A driverless truck finds its way with a laser scanner on its roof, which has to see all round. This part raises it.

Heights are from the roof's top face.
- The lowered mast's top plate reaches 186 mm, and a radio box 130. The scanner must look over both; screw heads on the plate, up to 16 high, may show.
- A whip aerial, 10 thick near its tip, reaches 205. It stands 535 from the scanner's axis.
- The scanner's window begins 102 above its own mounting face and its top is at 176. It stands on a 4 mm steel platform.
- A steel flange, 15 thick, lies on the roof round the foot and can be bored to suit.
- Two cables, 7 and 5 mm, come up through a 30 mm hole in the roof to the scanner's underside, and should be protected.
- The scanner weighs 2.1 kg. Someone may grab it: 500 N sideways at its top.
- Indoor use, 150 a year.

The height follows from the view. The window must begin above the mast's top plate: 186 - 102 - 4 = 80 mm at least. I make the post 85, which leaves 5 mm and no more height than needed under doorways. The window then begins at 191, so the aerial's tip stands 14 mm into it and hides about 1 degree. That degree must be masked in the scanner's settings.

A tube is the natural form, as the cables can rise inside it. I take 60 x 5 in S235, sawn square at both ends. Its 50 mm bore surrounds the 30 mm hole in the roof with room for the plugs. It passes through the flange and is welded there and to the platform.

A pull of 500 N at the scanner's top has a lever of 250 above the flange: 125,000/10,980 = 11 MPa. The tube is far stronger than it has to be; the bore sets its size.

The model, in CadQuery:

```python
"""Scanner post. z = 0 is the floor, 2290 below the roof's top face; x and y are from the truck's steering axis."""

import cadquery as cq

ROOF_TOP = 2290
POST_D = 60
POST_WALL = 5
SCANNER_POST = (110, 200)
PLATFORM_Z = 2375

result = (
    cq.Workplane("XY", origin=(*SCANNER_POST, ROOF_TOP))
    .circle(POST_D / 2)
    .circle(POST_D / 2 - POST_WALL)
    .extrude(PLATFORM_Z - ROOF_TOP)
)
```
